Behind each side cover of a warehouse robot, this part holds four glowing arcs and their circuit board. Take the ring's centre and the cover's flat inner face as datum. The cover is 3 mm thick and has four arc openings between radii 84.5 and 97.5 mm, parted by 7 mm bars at 45°, 135°, 225° and 315°. Its inner face is flat out to radius 94 mm; beyond that it curves back toward the part, by up to 0.6 mm at radius 102 mm, most at the top. The lenses are 3 mm thick, span radii 85 to 97 mm and must finish flush with the cover. The board is a ring of 144 mm inside and 204 mm outside diameter, with 3.2 mm holes at radius 79 mm in line with the bars; its LED face lies 9 mm behind the part's front. Cover fixings occupy the middle out to radius 65 mm. It carries only the weight of lenses and board, indoors. We need 50 a year.

The part must support the lens edges, let the light through and hold a board at a set distance. At 50 a year a mould would not pay, and the standing bosses rule out a plain cut sheet, so I print it in PA12 powder.

The body is a flat ring 2 mm thick, with the board's inside and outside diameters. From radius 94 mm to the rim its front slopes back by 0.6 mm, and adhesive fills the gap. Its four light slots run from radius 87 to 95 mm, which leaves a 2 mm ledge under the inner and outer edges of each lens. The bars between the slots are 12 mm wide and support the lens ends in the same way.

Four bosses of 8 mm diameter reach 9 mm back from the front face and set the board's distance. They stand at the bars, beside no slot, so they cast little shadow. Their 2.3 mm pilot holes take thread-forming screws, so no inserts are needed. The front face is bonded to the cover, and no screw shows outside.

The part in CadQuery (millimetres):

```python
"""Ring carrier. Bonded behind the side cover; carries the lenses and the ring's board"""

import cadquery as cq

RING_IN, RING_OUT, RING_BRIDGE = 85, 97, 8
RING_BOARD = (72, 102)
RING_SCREW_R = 79
RING_DEPTH = 9
PILOT = 2.3
SIDES = (1, -1)  # the two ways the bars slant


def turned(*profile):
    """A solid of revolution about z through (radius, z)."""
    return cq.Workplane("XZ").polyline(profile).close().revolve(360, (0, 0, 0), (0, 1, 0))


def ring_arcs(grow, depth):
    """The four arcs of a light ring."""
    arcs = cq.Workplane("XY").circle(RING_OUT + grow).circle(RING_IN - grow).extrude(-depth)
    for s in SIDES:
        bar = cq.Workplane("XY").box(3 * RING_OUT, RING_BRIDGE - 2 * grow, 4 * depth)
        arcs = arcs.cut(bar.rotate((0, 0, 0), (0, 0, 1), 45 * s))
    return arcs.edges("|Z").filter(lambda e: abs(e.Center().y) > 1).fillet(4 + grow)


part = turned((RING_BOARD[0], -2), (RING_BOARD[1], -2), (RING_BOARD[1], -0.6), (RING_OUT - 3, 0), (RING_BOARD[0], 0))
part = part.cut(ring_arcs(-2, 2))

screws = cq.Workplane("XY").polarArray(RING_SCREW_R, 45, 360, 4)
part = part.union(screws.circle(4).extrude(-RING_DEPTH))
part = part.cut(screws.circle(PILOT / 2).extrude(-RING_DEPTH))

result = part
```
